- Seventy-two a year, one for each rope sheave on a crane.
- It stands still while the sheave turns on two ball bearings of 20 mm bore, their middles 17 mm apart.
- It also clamps the stack: two steel side plates, each 9.53 mm thick and 39.5 mm apart, with bearings and spacers between them.
- The plates' eyes are 20.2 mm.
- An M20 lock nut, 24 mm high, goes on one end.
- Worst load: 10 kN across the axis, when the hoist stalls with the rope wrapped half round the sheave.
- Mechanics change sheaves overhead with ordinary spanners, in cement dust.

The bearings fix the shank at 20 mm, so the question is whether that is strong enough. Each bearing passes on 5 kN, 16 mm from the middle of its side plate. That makes 80 N m and 102 MPa in bending, which C45 carries easily.

In effect it is a large bolt. A 32 mm head, 8 mm thick, bears on one plate. Two flats 27 mm apart let a spanner hold it while the nut is turned.

Plates and gap add up to 58.6 mm and the nut to 24 mm. At 88 mm under the head, the end shows 5 mm beyond the nut. The M20 thread takes the last 32 mm, so it starts just inside the second plate and the nut can pull the stack tight. The bearings sit on plain shank.

Turned from bar with milled flats, then zinc plated against rust. Turned to a full 20 mm, the shank would not slide into the bearings: 0.008 mm of zinc makes it 20.016 mm, and their bores are 19.99 to 20.00 mm. So it is turned smaller, to finish at 19.967 to 19.980 mm (f6) over the zinc. That leaves it 0.010 to 0.033 mm of play in the bearings.

The model, in OpenSCAD:

```openscad
// Sheave axle.

$fn = 96;

LEAD = 1;  // lead-in chamfers
SHEAVE_BEARING = [20, 42, 12];  // 6004
AXLE_HEAD = [32, 8];
AXLE_FLATS = 27;
AXLE_LENGTH = 88;
AXLE_R = SHEAVE_BEARING[0] / 2 - 0.013;  // finished size over the zinc: 19.967 to 19.980 across (f6), to slide into the bearings

// outline as [radius, z], z rising
SHEAVE_AXLE = [
    [AXLE_HEAD[0] / 2 - LEAD, -AXLE_HEAD[1]],
    [AXLE_HEAD[0] / 2, LEAD - AXLE_HEAD[1]],
    [AXLE_HEAD[0] / 2, 0],
    [AXLE_R, 0],
    [AXLE_R, AXLE_LENGTH - 2],
    [AXLE_R - 2, AXLE_LENGTH]
];

// A round piece about z.
module turned(outside) {
    rotate_extrude()
        polygon(concat(
            [[0, outside[0][1]]],
            outside,
            [[0, outside[len(outside) - 1][1]]]
        ));
}

intersection() {
    turned(SHEAVE_AXLE);
    cube([2 * AXLE_HEAD[0], AXLE_FLATS, 3 * AXLE_LENGTH], center = true);  // spanner flats
}
```
